This is the middle body of a fanless AC servo motor: it holds the stator, carries away its heat and joins two end shields. Measured from its front face, it is 242 mm long, and the steel stator, 178.3 mm across, lies from 15 to 189 mm. The shields are 192 mm square with corners cut to 240 mm. Their 178 mm registers enter 8 mm at each end, and their M10 screws lie on the diagonals of a 215 mm circle. On top, a connector housing with a 92 × 71 mm foot starts at 146 mm, with M4 screws at 155 and 229 mm, 29.5 mm either side of centre. Three 3.5 mm leads rise at 219 mm within a 31 mm width, and an M5 earth screw sits at 196 mm. A rating plate needs two M2.5 side threads 65 mm apart. A 4 mm dowel, pressed 6 mm deep into each end, clocks its shield; it lies 113.5 mm from the axis and 40° above level, on the side away from the plate. The stator reacts 140 Nm, the body reaches 100 °C and coolant must stay out; 1500 are made a year.

The section is constant, and 1500 a year pays for an extrusion die, so I saw the body from a 6063-T6 profile that conducts heat well. The corners are hollow behind a 4 mm skin. A 6 mm channel in each is drilled and tapped M10 from both ends.

I bore it to 178.0 mm, for 0.3 mm of shrink on the stator. At 100 °C, 0.3 − 178 × 11.4e-6 × 80 = 0.14 mm is left. With a wall of 3.7 mm at its thinnest, that still holds far more than 140 Nm. A step to 175 mm at 189 mm stops the stator.

The top gets a milled seat 0.5 mm deep, so the connector's gasket lies on a true face. A 38 × 12 mm slot passes the leads. The M4 holes are blind, so they don't leak into the bore. The plate's screws end in a hollow corner, also outside the sealed bore.

CAD program (FreeCAD, mm):

```python
"""Housing. z runs to the rear from its front face, and y is up.

POWER_X, LEAD_SLOT_X, EARTH_X, PLATE_X and STACK_X count from the motor's flange face, FRONT_L further forward.
"""

import math
import FreeCAD as App
import Part
from FreeCAD import Vector

SIDE, CORNERS = 192, 240
FRONT_L = 72
HOUSING_L = 242
PITCH = {2.5: 0.45, 3: 0.5, 4: 0.7, 5: 0.8, 6: 1, 8: 1.25, 10: 1.5, 12: 1.75}
TAP_DRILL = {2.5: 2.05, 3: 2.5, 4: 3.3, 5: 4.2, 6: 5, 8: 6.8, 10: 8.5, 12: 10.2}
BOLT_R = 215 / 2
BORE_R = 89
REGISTER_L = 8
TIE_M = 10
TIE_THREAD = 26
CHANNEL_D = 6  # as extruded: the tap drill still cuts all round where a channel lies 1.2 off its place
DOWEL_D = 4
DOWEL_R = 113.5
DOWEL_ANGLE = 40
DOWEL_DEPTH = 6
RAW_BORE_R, SHOULDER_R = 86, 87.5
VOID = [(92, 36, 1.5), (92, 67, 3), (83, 67, 3), (71, 62, 2), (86.5, 36, 1.5)]
LEAD_SLOT_X, LEAD_SLOT_L, LEAD_SLOT_W = 291, 38, 12
EARTH_X, EARTH_Y, EARTH_M = 268, -4.5, 5
PAD_DEPTH, PAD_MARGIN, PAD_CORNER = 0.5, 1, 6  # the milled seat of the power gasket
PAD_TOP = SIDE / 2 - PAD_DEPTH
PLATE_X = 113
PLATE_UP = 41
PLATE_SCREWS = 65
PLATE_M = 2.5
POWER_X = 218
PLINTH_L = 92
PLINTH_W = 71
POWER_M = 4
POWER_SCREW_XS = (9, 83)
POWER_SCREW_Y = 29.5
POWER_THREAD = 7.5
STACK_X, STACK_L = 87, 174
STACK_END = STACK_X + STACK_L


def polar(r, angle):
    return r * math.cos(math.radians(angle)), r * math.sin(math.radians(angle))


def circle_of(r, count, start=0):
    return [polar(r, start + 360 * k / count) for k in range(count)]


def turned(point, angle):
    return polar(math.hypot(*point), math.degrees(math.atan2(point[1], point[0])) + angle)


def lean(depth, angle):
    return depth * math.tan(math.radians(angle))


def pilot_depth(m, thread):
    return thread + 2.5 * PITCH[m]


BOLTS = circle_of(BOLT_R, 4, 45)
DOWEL = polar(DOWEL_R, DOWEL_ANGLE)
POWER_SCREWS = [(x, side * POWER_SCREW_Y) for x in POWER_SCREW_XS for side in (-1, 1)]
PLATE_HOLES = circle_of(PLATE_SCREWS / 2, 2)
STATOR_SEAT_CONTOUR = [(BORE_R + 0.8, 0), (BORE_R, 2), (BORE_R, STACK_END - FRONT_L), (RAW_BORE_R - 1, STACK_END - FRONT_L)]
REAR_BORE_CONTOUR = [(BORE_R + 0.8, HOUSING_L), (BORE_R, HOUSING_L - 2), (BORE_R, HOUSING_L - REGISTER_L - 1), (SHOULDER_R, HOUSING_L - REGISTER_L - 1),
                     (SHOULDER_R, STACK_END - FRONT_L - 1), (RAW_BORE_R - 1, STACK_END - FRONT_L - 1)]


def outline(points):
    """A face in the XY plane through the points, with each corner rounded to its radius."""
    corners = [Vector(x, y, 0) for x, y, _ in points]
    count = len(points)
    arcs = []
    for k, corner in enumerate(corners):
        radius = points[k][2]
        before = (corners[k - 1] - corner).normalize()
        after = (corners[(k + 1) % count] - corner).normalize()
        inward = (before + after).normalize()
        half = before.getAngle(after) / 2
        reach = radius / math.tan(half)
        arcs.append((corner + before * reach,
                     corner + inward * (radius / math.sin(half) - radius),
                     corner + after * reach))
    edges = []
    for k, arc in enumerate(arcs):
        edges.append(Part.Arc(*arc).toShape())
        edges.append(Part.LineSegment(arc[2], arcs[(k + 1) % count][0]).toShape())
    return Part.Face(Part.Wire(edges))


def octagon_points(side, corners, radius):
    a, b = side / 2, corners / math.sqrt(2) - side / 2
    return [(*turned(p, 90 * k), radius) for k in range(4) for p in ((a, -b), (a, b))]


def octagon(side, corners, radius=2):
    return outline(octagon_points(side, corners, radius))


def revolved(contour):
    """The solid that a closed contour of (r, z) points sweeps round the z axis."""
    points = [Vector(r, 0, z) for r, z in contour]
    face = Part.Face(Part.makePolygon(points + points[:1]))
    return face.revolve(Vector(0, 0, 0), Vector(0, 0, 1), 360)


def turn_away(contour, z):
    """All that lies between a contour and the level z."""
    closing = [p for p in ((contour[-1][0], z), (contour[0][0], z)) if p not in contour]
    return revolved(contour + closing)


def drilled(d, depth, wide, wide_depth):
    """A blind hole down from z = 0 that ends in the drill's point; its first part is wider."""
    mouth = [(wide / 2, 0), (wide / 2, -wide_depth), (d / 2, -wide_depth)]
    return revolved([(0, 0), *mouth, (d / 2, -depth), (0, -depth - lean(d / 2, 20))])


def tapped(m, thread):
    return drilled(TAP_DRILL[m], pilot_depth(m, thread), m, thread)


def dowel_hole():
    return drilled(DOWEL_D - 0.2, DOWEL_DEPTH + 1, DOWEL_D, DOWEL_DEPTH)


def sink(hole, points, way):
    """The hole at each point, sunk into a face that looks that way."""
    rotation = App.Rotation(Vector(0, 0, 1), Vector(*way))
    return [hole.transformed(App.Placement(Vector(*p), rotation).toMatrix()) for p in points]


def bore(points, d, z0, z1):
    return [Part.makeCylinder(d / 2, z1 - z0, Vector(x, y, z0)) for x, y in points]


def housing_voids():
    return [[(*turned((x, side * y), 90 * k), r) for x, y, r in VOID] for k in range(4) for side in (1, -1)]


def power_pad():
    length, width = PLINTH_L + 2 * PAD_MARGIN, PLINTH_W + 2 * PAD_MARGIN
    pad = Part.makeBox(width, PAD_DEPTH, length,
                       Vector(-width / 2, PAD_TOP, POWER_X - PAD_MARGIN - FRONT_L))
    upright = [e for e in pad.Edges if e.BoundBox.XLength < 0.01 and e.BoundBox.ZLength < 0.01]
    return pad.makeFillet(PAD_CORNER, upright)


def lead_slot():
    y, z = SIDE / 2, LEAD_SLOT_X - FRONT_L
    r = LEAD_SLOT_W / 2
    end = LEAD_SLOT_L / 2
    a, b = Vector(r - end, y, z - r), Vector(end - r, y, z - r)
    c, d = Vector(end - r, y, z + r), Vector(r - end, y, z + r)
    wire = Part.Wire([
        Part.LineSegment(a, b).toShape(),
        Part.Arc(b, Vector(end, y, z), c).toShape(),
        Part.LineSegment(c, d).toShape(),
        Part.Arc(d, Vector(-end, y, z), a).toShape(),
    ])
    return Part.Face(wire).extrude(Vector(0, -SIDE / 8, 0))


part = octagon(SIDE, CORNERS).extrude(Vector(0, 0, HOUSING_L))
part = part.cut(bore([(0, 0)], 2 * RAW_BORE_R, 0, HOUSING_L))
part = part.cut([outline(void).extrude(Vector(0, 0, HOUSING_L)) for void in housing_voids()])
part = part.cut(bore(BOLTS, CHANNEL_D, 0, HOUSING_L))  # screw channels, drilled and tapped from both ends
part = part.cut(turn_away(STATOR_SEAT_CONTOUR, 0))
part = part.cut(turn_away(REAR_BORE_CONTOUR, HOUSING_L))
for z, way in ((0, -1), (HOUSING_L, 1)):
    part = part.cut(bore(BOLTS, TAP_DRILL[TIE_M], *sorted((z, z - way * pilot_depth(TIE_M, TIE_THREAD)))))
    part = part.cut(bore(BOLTS, TIE_M, *sorted((z, z - way * TIE_THREAD))))
    part = part.cut(sink(dowel_hole(), [(*DOWEL, z)], (0, 0, way)))
part = part.cut(power_pad())
# the way of the phase leads, and the earth screw's thread
earth = Part.makeCylinder(EARTH_M / 2, SIDE / 8, Vector(EARTH_Y, SIDE / 2, EARTH_X - FRONT_L), Vector(0, -1, 0))
part = part.cut([lead_slot(), earth])
part = part.cut(sink(tapped(POWER_M, POWER_THREAD), [(y, PAD_TOP, POWER_X + x - FRONT_L) for x, y in POWER_SCREWS], (0, 1, 0)))
part = part.cut([
    Part.makeCylinder(PLATE_M / 2, SIDE / 2 + 1 - VOID[0][0],
                      Vector(-SIDE / 2, PLATE_UP + y, PLATE_X - FRONT_L + x), Vector(1, 0, 0))
    for x, y in PLATE_HOLES
])

result = part.removeSplitter()
Part.show(result)
```
